Two air paths run behind the dust bin of a robot vacuum: filter to blower, and bin to dock. x is rearward and y right from the robot's centre, heights from the floor, in mm.
- Bin's back wall at x 84 at its top (height 72.6) and 83.6 at height 32, a lean of 0.6°. Filter port: y −31 to 3.5, heights 32 to 64.5. Emptying port: y 14.5 to 35.5, heights 32 to 50. Its flap, 24 wide, hinges at 52, hangs to 31 and swings 60° rearward.
- A 7 mm foam seal goes between, squeezed by about a third.
- Flat deck below at 23.5, with 4 mm foam. Screw seats at 26.3: (123, −43), (121, 45.4), (159, −19.5).
- Dock's opening in the deck: x 146 to 166, y ±7.5.
- Blower on top, eye at (130, −8), on a 2.5 mm rubber seat. Three ears on radius 33 at 40°, 122° and 232°, 6 above its base.
- A water valve and its port hang down to 36.9 behind x 162, and the port's flange to 35.1 beyond a radius of 171 from the robot's centre. Ceiling at 74.
- 20 kPa suction; 200,000 a year.

The deck is flat, so it can be the floor of both paths. The duct is then one ABS moulding, open below, with 2 mm walls, and its core pulls straight down. A divider inside keeps the two paths apart.

The front face stands at x 88.1 at its foot and leans back by 0.6°, parallel to the bin's wall. That leaves a gap of 4.6 mm and squeezes the foam by 34 %, the third asked. The foot is only 4.1 mm behind x 84, because the bin's wall has that x at its top, 46.3 mm higher, and the lean adds 46.3 × tan 0.6° = 0.5 mm. With the foot at x 88.6 the gap would be 5.1 mm and the squeeze only 27 %. One slide forms both ports in it. Behind the emptying port a hood reaches back to x 104.6 inside; the open flap reaches 21 × sin 60° = 18 mm, so it swings with over 1 mm to spare.

The roof is at 41.5, with a 22 mm hole for the blower's eye and three bosses, 8 mm high, for its ears. At the tail it steps down to 34.5 and passes 2.4 mm under the water port; it ends just in front of the port's flange, and 0.6 mm lower. Full suction loads the roof over the blower's path, at most 52 × 46 mm, with under 50 N, and the divider supports one edge.

CAD program (CadQuery, mm):

```python
"""Air duct. Two ways, closed below by the deck: from the filter to the blower's eye, and, as wide as the bin's port all along, from a hood in which the flap swings to the dock's opening in the deck."""

from math import acos, atan2, cos, degrees, dist, radians, sin, tan
import cadquery as cq


def polar(radius, angle, centre=(0, 0)):
    return (centre[0] + radius * cos(radians(angle)), centre[1] + radius * sin(radians(angle)))


def bearing_to(a, b):
    return degrees(atan2(b[1] - a[1], b[0] - a[0]))


WALL = 2
FINE_DRAFT = 0.6
PILOT = 2.05
CLEAR = 3
BOSS = 6.2
FOOT = 2.8
DECK = 23.5
BIN_X = (20.5, 84)
SUCTION = (-31, 3.5, 32, 64.5)
EMPTYING = (14.5, 35.5, 32, 50)
SEAL_GAP = 4.6
SEAL_LEAN = 0.5  # the lean adds this to the gap, from the duct's foot to the bin's top
BLOWER = (130, -8)
PLENUM_TOP = 41.5
PLENUM_TAIL = (160.5, 34.5)
INLET = 22
BLOWER_EARS = [polar(33, a, BLOWER) for a in (40, 122, 232)]
DUCT_SCREWS = [(123, -43), (121, 45.4), (159, -19.5)]

FLAP = (EMPTYING[0] - 1.5, EMPTYING[1] + 1.5, EMPTYING[2] - 1, EMPTYING[3] + 6)
FLAP_WAY = (FLAP[0] - 0.5, FLAP[1] + 0.5, FLAP[2] - 2.8, FLAP[3] + 0.5)
DUCT_FACE, BLOWER_H, RAISED = BIN_X[1] + SEAL_GAP - SEAL_LEAN, PLENUM_TOP + 2, DECK + FOOT
PLENUM = [(DUCT_FACE + 4, -36, 4), (116, -34, 6), (158, 0, 13), (146, 30, 11), (DUCT_FACE + 4, 37, 4)]

x0, y0, y1, top, hood_top, (tail, tail_top) = DUCT_FACE, -40, 41, 72, FLAP[3] + 3, PLENUM_TAIL


def level(z):
    return cq.Workplane("XY", origin=(0, 0, z))


def hull(*circles, grow=0):
    """The outline stretched round these circles (x, y, r), given anticlockwise, at the duct's foot."""
    leaves = [
        bearing_to(a, b) - degrees(acos((a[2] - b[2]) / dist(a[:2], b[:2])))
        for a, b in zip(circles, circles[1:] + circles[:1])
    ]
    outline = level(RAISED)
    for k, (x, y, r) in enumerate(circles):
        angle = leaves[k - 1]
        turn = (leaves[k] - angle) % 360
        start, middle, end = (polar(r + grow, angle + turn * t, (x, y)) for t in (0, 0.5, 1))
        outline = outline.lineTo(*start) if k else outline.moveTo(*start)
        outline = outline.threePointArc(middle, end)
    return outline.close()


def rect(x0, x1, y0, y1, r, grow=0):
    return (
        cq.Sketch()
        .push([((x0 + x1) / 2, (y0 + y1) / 2)])
        .rect(x1 - x0 + 2 * grow, y1 - y0 + 2 * grow)
        .reset()
        .vertices()
        .fillet(r + grow)
    )


def chambers(grow=0):
    """Riser, hood and plenum, narrowing from the foot up; grow moves the walls and the roofs."""

    def height(roof):
        return roof + grow - RAISED

    riser = level(RAISED).placeSketch(rect(x0, x0 + 11, y0, y1, 4, grow)).extrude(height(top), taper=FINE_DRAFT)
    hood = level(RAISED).placeSketch(rect(x0, x0 + 18.5, 8.4, y1, 4, grow)).extrude(height(hood_top), taper=FINE_DRAFT)
    before_tail = (
        level(RAISED)
        .moveTo((tail + grow) / 2, 0)
        .rect(tail + grow, 100)
        .extrude(height(PLENUM_TOP), taper=FINE_DRAFT)
    )
    tall = hull(*PLENUM, grow=grow).extrude(height(PLENUM_TOP), taper=FINE_DRAFT).intersect(before_tail)
    low = hull(*PLENUM, grow=grow).extrude(height(tail_top), taper=FINE_DRAFT)
    return riser.union(hood).union(tall).union(low)


def partition(points, z0, z1):
    """A wall on this anticlockwise outline, thickening from z0 to z1, with sharp corners."""
    grow = (z1 - z0) * tan(radians(FINE_DRAFT))
    lower, upper = [(*q, z0) for q in points], []
    for a, b, c in zip(points[-1:] + points[:-1], points, points[1:] + points[:1]):
        normal = bearing_to(a, b) - 90
        half = (bearing_to(b, c) - 90 - normal) / 2
        upper.append((*polar(grow / cos(radians(half)), normal + half, b), z1))
    loops = [lower, upper]
    for k in range(len(points)):
        loops.append([lower[k - 1], lower[k], upper[k], upper[k - 1]])
    faces = [cq.Face.makeFromWires(cq.Wire.makePolygon(loop, close=True)) for loop in loops]
    return cq.Workplane(obj=cq.Solid.makeSolid(cq.Shell.makeShell(faces)))


divider = partition(
    [(x0, 8.4), (133.5, 8.4), (141.8, 0), (142.6, -30), (144.4, -30), (143.6, 0.8), (134.3, 10.2), (x0, 10.2)],
    RAISED,
    top,
)

body = chambers()
for q in DUCT_SCREWS:
    body = body.union(hull((*q, 3.6), (*polar(5, bearing_to(q, BLOWER), q), 3.6)).extrude(WALL))
body = body.cut(chambers(-WALL).cut(divider))

# Screw bosses, cored to their foot.
boss_top = BLOWER_H + 6
boss_height = boss_top - PLENUM_TOP
bosses = (
    level(PLENUM_TOP)
    .pushPoints(BLOWER_EARS)
    .circle((BOSS + 0.02 * boss_height) / 2)
    .extrude(boss_height, taper=FINE_DRAFT)
)
pilots = level(boss_top).pushPoints(BLOWER_EARS).circle(PILOT / 2).extrude(-boss_height, taper=FINE_DRAFT)
body = body.union(bosses).cut(pilots)

inlet = level(RAISED).center(*BLOWER).circle(INLET / 2).extrude(PLENUM_TOP - RAISED)
screws = level(RAISED).pushPoints(DUCT_SCREWS).circle(CLEAR / 2).extrude(PLENUM_TOP - RAISED)
body = body.cut(inlet).cut(screws)

for port in (rect(*SUCTION, 3), rect(*FLAP_WAY, 1.5)):
    body = body.cut(cq.Workplane("YZ", origin=(x0 - 1, 0, 0)).placeSketch(port).extrude(4))

result = body
```
